Between a robot joint's cast housing and its plastic lid we need a seal against dust and splashes, IP54, at 0 to 50 °C. The housing's flat rim is egg-shaped: measured in its own plane from the joint axis, the outer edge lies 60.6 mm back, about 64.7 mm forward and 58.5 mm to each side, and the land is at least 3.5 mm wide. The lid's foot covers the land from its outer edge to 1.8 mm inside. The lid rests on posts, not on the seal, so its foot stands 1.3 mm off the rim, give or take 0.3. Fitters take the lid off for service. Yearly need: 9,000.

Because the lid rests on posts, the seal has to fill a gap that varies from 1.0 to 1.6 mm without pushing the lid up. Solid rubber would be too stiff for that, so I use soft foam. Its cells must be closed: at the widest gap it is squeezed by only a fifth, and open cells would then soak up splashes and pass them on into the joint.

At 2 mm thick it is squeezed 0.7 mm in the middle case, 0.4 at the widest gap and 1.0 at the narrowest, so it always touches. The ring is 3.2 mm wide and follows the rim's outline, 0.3 mm outside the edge. Its inner edge then lies 2.9 mm in, still on the land. The lid's foot presses on a band about 2 mm wide.

The foam is self-adhesive, so the ring stays on the rim when the lid comes off. It is flat and of even thickness, so it is simply die cut from sheet.

The part in OpenSCAD (millimetres):

```openscad
// Large gasket.

$fn = 96;

gasket_t = 2;
gasket_w = 3.2;  // self-adhesive foam

// Axes 1 to 3
r = 58.5;
port_r = 57.5;
side = 70.85;
rim_z = 43;
slant = 15;
flare_up = 72;

proud = 0.3;
spline_steps = 10;  // facets between two points of an outline
eps = 0.001;

function polar(r, angle) = [r * cos(angle), r * sin(angle)];

function unit(v) = v / norm(v);

function bezier(p, t) =
    pow(1 - t, 3) * p[0] + 3 * t * pow(1 - t, 2) * p[1]
    + 3 * t * t * (1 - t) * p[2] + pow(t, 3) * p[3];

// Smooth closed curve through evenly spaced parameters: a periodic cubic B-spline
function closed_spline(points) =
    let (
        n = len(points),
        q = sqrt(3) - 2,
        weights = [for (i = [0 : n - 1]) [for (k = [0 : n - 1])
            let (d = abs(i - k)) sqrt(3) * pow(q, min(d, n - d))]],
        c = weights * points
    )
    [for (i = [0 : n - 1], s = [0 : spline_steps - 1])
        let (u = s / spline_steps)
        (pow(1 - u, 3) * c[(i + n - 1) % n]
            + (3 * pow(u, 3) - 6 * u * u + 4) * c[i]
            + (-3 * pow(u, 3) + 3 * u * u + 3 * u + 1) * c[(i + 1) % n]
            + pow(u, 3) * c[(i + 2) % n]) / 6];

// The blend that leaves the barrel along an oval and runs out round at the side port:
// control points of its curve at an angle round the port
function neck_blend(angle) =
    let (
        neck_r = r - 0.3,
        across = cos(angle),
        up = sin(angle),
        foot_xy = polar(neck_r, 86 * across),
        foot = [foot_xy[0], foot_xy[1], up * flare_up],
        outward = unit([0, foot[1], foot[2]]),
        mouth = outward * port_r + [side, 0, 0],
        crease = [sqrt(pow(neck_r, 2) - pow(mouth[1], 2)), mouth[1], mouth[2]],
        along = unit([foot[1] * outward[1] / foot[0], 0, 0] - outward)
    )
    [foot, foot + along * 0.7 * norm(crease - foot), mouth + (crease - mouth) * 0.7, mouth];

function above_rim(p) = p[2] - rim_z - p[0] * tan(slant);

// Where a blend curve passes down through the rim plane, by bisection
function rim_crossing(blend, lo = 0, hi = 1, n = 30) =
    let (mid = (lo + hi) / 2, p = bezier(blend, mid))
    n == 0 ? p
    : above_rim(p) > 0 ? rim_crossing(blend, mid, hi, n - 1)
    : rim_crossing(blend, lo, mid, n - 1);

// Angle and distance from the barrel's axis, along the neck's part of the rim
neck_rim = [for (angle = [90 : -0.5 : 45])
    let (p = rim_crossing(neck_blend(angle)))
    [atan2(p[1], p[0]), norm([p[0], p[1]])]];

// Points at even angles round the housing's egg-shaped rim, in the rim's own plane
rim_points = [for (a = [-180 : 10 : 170])
    let (p = polar(max(r, lookup(abs(a), neck_rim)), a))
    [p[0] / cos(slant), p[1]]];

function rim_outline(proud) = closed_spline([for (p = rim_points) p + unit(p) * proud]);

linear_extrude(gasket_t)
    difference() {
        polygon(rim_outline(proud));
        polygon(rim_outline(proud - gasket_w));
    }
```
